- The roof of a racing quadcopter's electronics bay. Datum: frame middle, x forward, y left.
- It rests on four 5 mm standoffs with M3 threads, at (32.5, ±15) and (−30, ±10).
- A video unit hangs below it on a 20 mm square of M2 screws about the datum. The front two holes also serve a fin on top, which the front standoffs' M3 screws clamp as well.
- The fin may take a 30 N sideways knock, 39 mm above the plate.
- In front, a camera housing rises past plate level between the standoffs, from x = 32.2 on the centreline.
- Behind, an 18 mm antenna tube rises past it from x = −34 backward, on the centreline.
- Propeller discs of 63.5 mm radius turn about (59, ±81.5), a little below plate height.
- Cables need somewhere to be tied. The plate mustn't short a bare lead.

Between a camera housing and an antenna tube there is no room for a plain rectangle. The front edge is hollowed to x = 32, with an ear of 3.8 mm radius round each standoff screw. The rear edge is hollowed to x = −30.7; a straight edge at the ends of the rounded tail corners, x = −35, would run into the tube.

The plate is 37.6 mm wide, which keeps its front ears 4.3 mm clear of the propellers, seen from above. Behind x = −21 it narrows.

I rout it from 2 mm phenolic laminate, which insulates. The standoffs have their own threads, so all eight round holes are plain: 3.2 mm for M3 and 2.2 mm for M2. Four triangular windows in a 22 × 16 mm field save mass and leave a cross of 3.4 mm bars. Two slots, 4.6 × 1.6 mm, take cable ties.

CAD program (CadQuery, mm):

```python
"""Top plate."""

from math import atan2, cos, degrees, hypot, radians, sin, sqrt
import cadquery as cq

PLATE_T = 2
M3_CLEAR = 3.2
M2_CLEAR = 2.2
VIDEO_SQUARE = 20  # standard M2 square of a digital video unit; its front holes also hold the fin
FRONT_POST, REAR_POST = (32.5, 15), (-30, 10)
ROOT_BLEND_R = 8
POST_EAR_R = 3.8
TOP_HALF_W = FRONT_POST[1] + POST_EAR_R
TOP_SHOULDER_X, TOP_TAIL, TOP_TAIL_R = -21, (-37, 14.4), 2.4
TOP_NOTCH_X, TOP_BAY_R = -30.7, 24.5
TOP_FIELD, TOP_BAR, TOP_WINDOW_R = (22, 16), 3.4, 0.8
TIE_SLOT_AT, TIE_SLOT = (-21.3, 3.3), (4.6, 1.6)


def both(*points):
    """Each point, and its twin on the right side."""
    return [(x, side * y) for x, y in points for side in (1, -1)]


def square(pitch):
    return both((pitch / 2, pitch / 2), (-pitch / 2, pitch / 2))


def polar(start, length, angle):
    return (start[0] + length * cos(radians(angle)), start[1] + length * sin(radians(angle)))


def cross_windows(field, bar, radius):
    """Four triangular windows that leave a diagonal cross in a rectangular field."""
    slant = degrees(atan2(field[1], field[0]))
    windows = cq.Workplane("XY").rect(*field).extrude(PLATE_T)
    for way in (1, -1):
        windows = windows.cut(
            cq.Workplane("XY")
            .rect(2 * hypot(*field), bar)
            .extrude(PLATE_T)
            .rotate((0, 0, 0), (0, 0, 1), way * slant)
        )
    return windows.edges("|Z").fillet(radius)


BAY_X = FRONT_POST[0] + sqrt((TOP_BAY_R + POST_EAR_R) ** 2 - FRONT_POST[1] ** 2)  # centre of the hollow between the front ears
BAY_END = polar(FRONT_POST, POST_EAR_R, -degrees(atan2(FRONT_POST[1], BAY_X - FRONT_POST[0])))


def top_plate_blank():
    ear_x = FRONT_POST[0] + POST_EAR_R
    return (
        cq.Workplane("XY")
        .moveTo(BAY_END[0], -BAY_END[1])
        .threePointArc((BAY_X - TOP_BAY_R, 0), BAY_END)
        .threePointArc((ear_x, FRONT_POST[1]), (FRONT_POST[0], TOP_HALF_W))
        .lineTo(TOP_SHOULDER_X, TOP_HALF_W)
        .lineTo(*TOP_TAIL)
        .threePointArc((TOP_NOTCH_X, 0), (TOP_TAIL[0], -TOP_TAIL[1]))
        .lineTo(TOP_SHOULDER_X, -TOP_HALF_W)
        .lineTo(FRONT_POST[0], -TOP_HALF_W)
        .threePointArc((ear_x, -FRONT_POST[1]), (BAY_END[0], -BAY_END[1]))
        .close()
        .extrude(PLATE_T)
        .edges("|Z").edges("<X").fillet(TOP_TAIL_R)
        .edges("|Z")
        .edges(
            cq.selectors.BoxSelector(
                (TOP_SHOULDER_X - 1, -TOP_HALF_W - 1, -1),
                (TOP_SHOULDER_X + 1, TOP_HALF_W + 1, PLATE_T + 1),
            )
        )
        .fillet(ROOT_BLEND_R)
    )


result = (
    top_plate_blank()
    .cut(cross_windows(TOP_FIELD, TOP_BAR, TOP_WINDOW_R))
    .faces(">Z").workplane(origin=(0, 0, PLATE_T))
    .pushPoints(both(TIE_SLOT_AT)).slot2D(*TIE_SLOT).cutThruAll()
    .pushPoints(both(FRONT_POST, REAR_POST)).hole(M3_CLEAR)
    .pushPoints(square(VIDEO_SQUARE)).hole(M2_CLEAR)
)
```
